A lantern is held to a masonry pier by a hidden strap that the installer fixes first, with two 6 mm masonry screws. I need that strap, 2,000 a year.

Take the pier's flat top as zero and the lantern's axis as centre. A 20 mm conduit comes up on the axis. The lantern's foot then drops over two upright M4 studs, fixed in the strap at 67 mm either side of the axis, and nuts on the studs pull it down. The foot has a round recess for the strap, 154 mm across and 3.3 mm deep. Over the masonry screws it is hollow to about 10 mm above the pier, which leaves room for their heads. The strap must not fill the recess's 3.3 mm, or the foot will not be drawn onto the pier.

Someone leaning on the lantern pulls one stud up with 240 N. The place is wet, and drilled holes in masonry wander by a couple of millimetres.

The wet place and the bending both point to stainless 304 sheet. I laser-cut the strap from 2.28 mm stock, 150 x 30 mm, which leaves 1 mm free in the recess.

The masonry screws sit 52 mm from the axis, only 15 mm inboard of the studs, to keep the lever short. Their slots are 6.6 mm wide, so 23.4 mm of width is left there. The stress is 240 x 15 / (23.4 x 2.28² / 6) = 178 MPa, below the 205 MPa or so at which 304 yields. The slots are 12 mm long and let each screw sit nearly 3 mm off its mark along the strap. Two millimetres inboard the stress is 201 MPa, so the last millimetre is best left unused.

The 22 mm centre hole passes the conduit. The two 4 mm stud holes are drilled and reamed after cutting, because the studs are clinched into them.

The model, in FreeCAD:

```python
"""Mounting strap."""

import FreeCAD as App
import Part
from FreeCAD import Vector

STUD_D = 4
MOUNT_R = 67
STRAP_L, STRAP_W, STRAP_T, ANCHOR_Y, CONDUIT_HOLE = 150, 30, 2.28, 52, 22


def slot(y, length, width):
    r = width / 2
    h = length / 2 - r
    a, b = Vector(r, y - h, 0), Vector(r, y + h, 0)
    c, d = Vector(-r, y + h, 0), Vector(-r, y - h, 0)
    wire = Part.Wire([
        Part.LineSegment(a, b).toShape(),
        Part.Arc(b, Vector(0, y + length / 2, 0), c).toShape(),
        Part.LineSegment(c, d).toShape(),
        Part.Arc(d, Vector(0, y - length / 2, 0), a).toShape(),
    ])
    return Part.Face(wire).extrude(Vector(0, 0, STRAP_T))


strap = Part.makeBox(STRAP_W, STRAP_L, STRAP_T, Vector(-STRAP_W / 2, -STRAP_L / 2, 0))
corners = [e for e in strap.Edges if abs(e.tangentAt(e.FirstParameter).z) > 0.5]
strap = strap.makeFillet(6, corners)

cutters = [Part.makeCylinder(CONDUIT_HOLE / 2, STRAP_T)]
for y in (-ANCHOR_Y, ANCHOR_Y):
    cutters.append(slot(y, 12, 6.6))
for y in (-MOUNT_R, MOUNT_R):
    cutters.append(Part.makeCylinder(STUD_D / 2, STRAP_T, Vector(0, y, 0)))

result = strap.cut(cutters)
Part.show(result)
```
